White covers hide the frame of a small delivery robot; this one wraps its rear end. Sizes in mm from the floor and from the robot's middle, y rearward.

- Outer shape: a 450 square with corners of radius 25. Side covers, 3 thick, end at y 197.4.
- Its lower edge is at 42, clear of the floor. A black rim above begins at 215.
- A battery door and a port panel, together 208 wide and from 54 to 196 high, must be reachable and removable with the cover on.
- Behind it: an upper plate, from 212 to 215, ends at y 221.5; a floor plate, from 44 to 47, ends at y 220 within x ±82.
- Four fixing blocks, 25 × 10 where they meet the cover, are bonded inside at x ±120, height 90, and x ±176, height 203.
- Knocks from feet and trolleys; scratches must not show.
- 200 a year.

A mould for a cover 450 mm wide is hard to pay for with 200 a year. The shape is only a strip bent round two corners, so I heat 3 mm ABS sheet, form it over a simple tool and rout it. Bending hardly thins it, and no draft is needed. The ABS is white right through, so scratches show little.

The legs end at y 198, just past the corner bends, with a 0.6 mm seam to the side covers. The top edge stays 0.3 mm below the rim.

One opening of 210 × 144 mm serves door and ports, with 1 mm round them. It leaves a strip only 11 mm high below and 18 mm above. Alone these would be too soft, but the floor plate lies 2 mm behind most of the lower one and the upper plate 0.5 mm behind the upper one, and they take the knocks.

Pockets 1 mm deep place the four blocks for bonding. Their corners are relieved, so that square blocks fit routed pockets.

The part in CadQuery (millimetres):

```python
"""Rear cover. It is drawn at the robot's front, at negative y; a half turn about z brings it to the rear."""

import cadquery as cq

HALF = 225  # half the width and half the length
CORNER_R = 25
COVER_T = 3
SKIRT_LOW = 42
SKIRT_TOP = 215
SEAM_Y = 198
SEAM_GAP = 0.6
INSIDE = HALF - COVER_T
BRACKET_T = 4  # thickness of the corner brackets, which take the castors' knocks
PLATE_T = 3
PLATE_Z = SKIRT_TOP - PLATE_T
BLOCK_L = 25
BLOCK_T = 10
BLOCK_SUNK, BLOCK_PLAY, RELIEF_D = 1, 0.2, 3  # each stands in a pocket with relieved corners
LOW_BLOCK_X = 120
HIGH_BLOCK_X = 176
DOOR_HALF = 104
DOOR_LOW = 54
PORT_TOP = 196
OPENING_TOP = PORT_TOP + 1  # the port panel comes out through the rear cover, and the blade fuses stand behind it
CASTOR_H = 95
SIDES = (-1, 1)  # right, left
CORNERS = [(side, end) for end in SIDES for side in SIDES]  # front right, front left, rear right, rear left


def grid(dx, dy, x=0, y=0):
    """The four corners of a rectangle about x, y."""
    return [(x + a * dx / 2, y + b * dy / 2) for a, b in CORNERS]


def end_cover_blank(height):
    """A strip that is bent round both corners at the front."""
    plan = cq.Workplane("XY", origin=(0, 0, SKIRT_LOW))
    outer = plan.rect(2 * HALF, 2 * HALF).extrude(height).edges("|Z").fillet(CORNER_R)
    inner = plan.rect(2 * INSIDE, 2 * INSIDE).extrude(height).edges("|Z").fillet(CORNER_R - COVER_T)
    end = plan.center(0, -SEAM_Y - HALF / 2).rect(3 * HALF, HALF).extrude(height)
    return outer.cut(inner).intersect(end)


BLOCK_ZS = (CASTOR_H - BLOCK_T / 2, PLATE_Z - BRACKET_T - BLOCK_T / 2)
END_BLOCKS = [(side * x, z) for x, z in zip((LOW_BLOCK_X, HIGH_BLOCK_X), BLOCK_ZS) for side in SIDES]
BLOCK_POCKET = (BLOCK_L + BLOCK_PLAY, BLOCK_T + BLOCK_PLAY)


def block_pockets(plane, places):
    reliefs = [p for x, z in places for p in grid(BLOCK_POCKET[0] - 2, BLOCK_POCKET[1] - 2, x, z)]
    pockets = plane.pushPoints(places).rect(*BLOCK_POCKET).extrude(BLOCK_SUNK)
    return pockets.union(plane.pushPoints(reliefs).circle(RELIEF_D / 2).extrude(BLOCK_SUNK))


def rear_opening(plane):  # for the battery door and the ports
    return (
        plane.center(0, (DOOR_LOW - 1 + OPENING_TOP) / 2)
        .rect(2 * DOOR_HALF + 2, OPENING_TOP - DOOR_LOW + 1)
        .extrude(COVER_T)
        .edges("|Y")
        .fillet(4)
    )


inside_face = cq.Workplane("XZ", origin=(0, -INSIDE, 0))

cover = (
    end_cover_blank(SKIRT_TOP - SKIRT_LOW - SEAM_GAP / 2)
    .cut(rear_opening(inside_face))
    .cut(block_pockets(inside_face, END_BLOCKS))
)

result = cover
```
